- A free-running third wheel at the back of a very weakly driven solar toy. The whole toy has about 15 mN of push.
- Pin: 2 mm diameter, ABS, fixed, level, 7 mm above the floor, with a 0.25 mm radius at its root.
- Side room: 3.9 mm between the arm that carries the pin and the 4.2 mm cap on its end. The arm's flat side runs forward from the pin, past the wheel's rim.
- Load: 0.03 N with the toy upright, up to 0.15 N with its solar panel laid back.
- Smooth floors; no lubricant; dust.
- It slips on and off the pin by hand.
- 200,000 a year.

Drag matters most here. With the pin 7 mm up, the wheel is 14 mm across, so a 2 mm pin at a friction of 0.35 costs 0.35 × 1 / 7, or 5% of the load. At 0.15 N that is 7.5 mN, half of the toy's push, so nothing else may rub.

The bore is 2.25 mm, loose enough to run dry and with some dust. The wheel is 3.4 mm wide in its 3.9 mm of room, which leaves 0.25 mm on each side.

ABS is enough at this load and moulds cheaply. The shape is a dish with a 1.2 mm rim and web, open on one side, so a plain two-part mould makes it. A hub of 4.4 mm runs the full width. Four short ribs, 1.6 mm deep, tie it to the rim, whose outer edge is rounded 0.7 mm. The hub's outside and the ribs have 1° of draft toward the open side, like the rim, as straight sides would drag in the mould.

A rim level with the hub's end would rub on the arm. The bore's play of 0.25 mm over 3.1 mm of straight length lets the wheel lean, and the rim then moves 0.25 / 3.1 × 7, or 0.56 mm, sideways, where it would have 0.25 mm. So the rim's edge on the open side, which faces the arm, is set back 0.5 mm from the hub's end, and the ribs end 0.1 mm behind that edge. The hub then touches first, near the pin, where rubbing costs least: at full lean the rim gains only 0.25 / 3.1 × (7 − 2.2), or 0.39 mm, on it.

The part in FreeCAD (millimetres):

```python
"""Tail wheel, drawn lying down: the pin's axis is z, and the open side faces the arm, with the hub's end at z = 0."""

import math
import FreeCAD as App
import Part
from FreeCAD import Vector

DRAFT = 1
WALL = 1.2
LEAD = 0.3
WHEEL_EDGE = 0.7
SPOKE_H = 1.6
TAIL_PLAY = 0.25
TAIL_WHEEL_D, TAIL_WHEEL_W = 14, 3.4
TAIL_RIM_BACK = 0.5  # from the hub's end to the rim's edge, so that a leaning wheel meets the arm with its hub
TAIL_PIN_D = 2  # slender, so that the wheel drags with only a twentieth of its load


def turned(*points):
    """The solid of a profile of (radius, z) points, revolved about z."""
    profile = [Vector(x, 0, z) for x, z in points]
    face = Part.Face(Part.makePolygon(profile + profile[:1]))
    return face.revolve(Vector(0, 0, 0), Vector(0, 0, 1), 360)


def edges_at(shape, z):
    """The edges of a shape that are centred at this height."""
    return [e for e in shape.Edges if abs(e.CenterOfMass.z - z) < 1e-4]


def socket(diameter, depth):
    """The room of a bore with a lead-in at its mouth; it runs along z."""
    r = diameter / 2
    return turned((0, 0), (r + LEAD * 0.7, 0), (r, LEAD), (r, depth), (0, depth))


def dished_wheel(diameter, width, web):
    """A rim and a web, open toward -z."""
    r, lean = diameter / 2, width * math.tan(math.radians(DRAFT))
    dish = turned((0, width), (0, width - web), (r - WALL - lean, width - web), (r - WALL, 0), (r, 0), (r - lean, width))
    dish = dish.makeFillet(WHEEL_EDGE, edges_at(dish, width))
    return dish.makeFillet(0.4, edges_at(dish, width - web))


def rectangle(length, width, z):
    """The outline of a rectangle centred on the z axis."""
    x, y = length / 2, width / 2
    return Part.makePolygon([Vector(-x, -y, z), Vector(x, -y, z), Vector(x, y, z), Vector(-x, y, z), Vector(-x, -y, z)])


wheel = dished_wheel(TAIL_WHEEL_D, TAIL_WHEEL_W - TAIL_RIM_BACK, WALL)
wheel.translate(Vector(0, 0, TAIL_RIM_BACK))

web_z = TAIL_WHEEL_W - WALL
hub_r = TAIL_PIN_D / 2 + WALL
hub = Part.makeCone(hub_r - web_z * math.tan(math.radians(DRAFT)), hub_r, web_z)

inset = 2 * SPOKE_H * math.tan(math.radians(DRAFT))
spoke = Part.makeLoft([
    rectangle(TAIL_WHEEL_D - WALL - inset, WALL - inset, web_z - SPOKE_H),
    rectangle(TAIL_WHEEL_D - WALL, WALL, web_z),
], True, True)

wheel = wheel.fuse(hub).removeSplitter()
for angle in (0, 90):
    wheel = wheel.fuse(spoke.rotated(Vector(0, 0, 0), Vector(0, 0, 1), angle)).removeSplitter()
wheel = wheel.cut(socket(TAIL_PIN_D + TAIL_PLAY, TAIL_WHEEL_W))

result = wheel.removeSplitter()
Part.show(result)
```
